Stray magnetic fields from a motor's winding and from nearby cables would disturb the angle sensor on its rear face. Design the shield that goes over it. With the rear face as datum and the shaft's axis as centre, the encoder's plastic carrier reaches 24 to either side, and the connector on its board ends 16.3 high. M3 threads for the shield lie 30 to either side. The motor's earth screw, with a 6 mm washer, sits at (21.8, -21.8), and a 5 mm hole for its lead at (10.4, 28.3); both must stay free. A connector plug, 6.1 wide and 2.7 high, must pass out at the top side with four thin leads, at a height of about 14.7, through an opening edged with rubber 0.5 thick. The motor's cover leaves a room of 69 diameter and 19.5 height. The cable's screen is earthed through this part. 40,000 a year.

Only a magnetic metal leads a field round the sensor, so plastic and aluminium drop out. Mild steel DC01 of 0.6 mm does it cheaply, draws well, and with zinc on it also makes the earth contact for the screen.

The cup is 50 mm across and 18 mm high. Inside it is 48.8 by 17.4 mm, which clears the carrier by 0.4 mm at its ears and the connector by 1.1 mm. The blank is about 1.8 times the cup's diameter, which one stroke can draw over a die radius of about 4 mm. The bend at the cup's foot has only 1.2 mm, twice the sheet, and the cup would be likely to tear if it were drawn over that; a second stroke sets this bend before the rim is trimmed.

A full rim out to the screws would cover the earth screw's place and the hole for its lead, so the rim is trimmed to 55 mm, just inside both. Only two ears, 7 mm wide, run out to the M3 screws and end 33.5 mm from the axis. The window is a slot of 12 x 5 mm with its middle 13.6 mm high. With its rubber edge 11 x 4 mm remain, and the plug passes.

CAD program (FreeCAD, mm):

```python
"""Shield cup. z is the height over the motor's rear face, and y points to the motor's top side."""

import math

import FreeCAD as App
import Part
from FreeCAD import Vector

CLEARANCE = {2: 2.4, 3: 3.4, 4: 4.5, 6: 6.6}
EAR_W = 7
CUP_D, CUP_HIGH, CUP_SHEET, CUP_BEND, CUP_RIM_D, CUP_SCREW_R = 50, 18, 0.6, 1.2, 55, 30
CUP_WINDOW = (12, 5, 13.6)  # wide, high, and the height of its middle
CUP_SCREWS = [(CUP_SCREW_R, 0), (-CUP_SCREW_R, 0)]


def from_top(x, y, z):
    """A placement whose z points along y, to the motor's top side, and whose own y points down to the rear face."""
    return App.Placement(Vector(x, y, z), App.Rotation(Vector(1, 0, 0), -90))


def slot(between, wide, high):
    """A slot along x with its end centres that far apart, extruded up from z = 0."""
    x, r = between / 2, wide / 2
    edges = [
        Part.LineSegment(Vector(-x, -r, 0), Vector(x, -r, 0)).toShape(),
        Part.Arc(Vector(x, -r, 0), Vector(x + r, 0, 0), Vector(x, r, 0)).toShape(),
        Part.LineSegment(Vector(x, r, 0), Vector(-x, r, 0)).toShape(),
        Part.Arc(Vector(-x, r, 0), Vector(-x - r, 0, 0), Vector(-x, -r, 0)).toShape(),
    ]
    return Part.Face(Part.Wire(edges)).extrude(Vector(0, 0, high))


def cup_section(thick, rim):
    """Half the section of the shield cup, or of what lies that far above its underside, out to the radius rim."""
    r, top = CUP_D / 2 - CUP_SHEET + thick, CUP_HIGH - CUP_SHEET + thick
    upper, lower = 2 * CUP_BEND + thick, CUP_BEND + CUP_SHEET - thick
    k = 1 - math.sqrt(0.5)
    a, b = Vector(r - upper, 0, top), Vector(r, 0, top - upper)
    c, d = Vector(r, 0, thick + lower), Vector(r + lower, 0, thick)
    return [
        Part.LineSegment(Vector(0, 0, top), a).toShape(),
        Part.Arc(a, Vector(r - k * upper, 0, top - k * upper), b).toShape(),
        Part.LineSegment(b, c).toShape(),
        Part.Arc(c, Vector(r + k * lower, 0, thick + k * lower), d).toShape(),
        Part.LineSegment(d, Vector(rim, 0, thick)).toShape(),
    ]


def cup_outline():
    """The cup's outline with its two ears, as high as the cup."""
    disc = Part.makeCylinder(CUP_RIM_D / 2, CUP_HIGH)
    return disc.fuse(slot(2 * CUP_SCREW_R, EAR_W, CUP_HIGH)).removeSplitter()


rim = CUP_SCREW_R + EAR_W
edges = cup_section(0, rim)
edges.append(Part.LineSegment(Vector(rim, 0, 0), Vector(rim, 0, CUP_SHEET)).toShape())
edges.extend(reversed(cup_section(CUP_SHEET, rim)))
edges.append(Part.LineSegment(Vector(0, 0, CUP_HIGH), Vector(0, 0, CUP_HIGH - CUP_SHEET)).toShape())
section = Part.Face(Part.Wire(edges))
cup = section.revolve(Vector(0, 0, 0), Vector(0, 0, 1), 360)
cup = cup.common(cup_outline())
for x, y in CUP_SCREWS:
    cup = cup.cut(Part.makeCylinder(CLEARANCE[3] / 2, CUP_SHEET, Vector(x, y, 0)))
window = slot(CUP_WINDOW[0] - CUP_WINDOW[1], CUP_WINDOW[1], CUP_D)
cup = cup.cut(window.transformed(from_top(0, 0, CUP_WINDOW[2]).toMatrix()))

result = cup.removeSplitter()
Part.show(result)
```
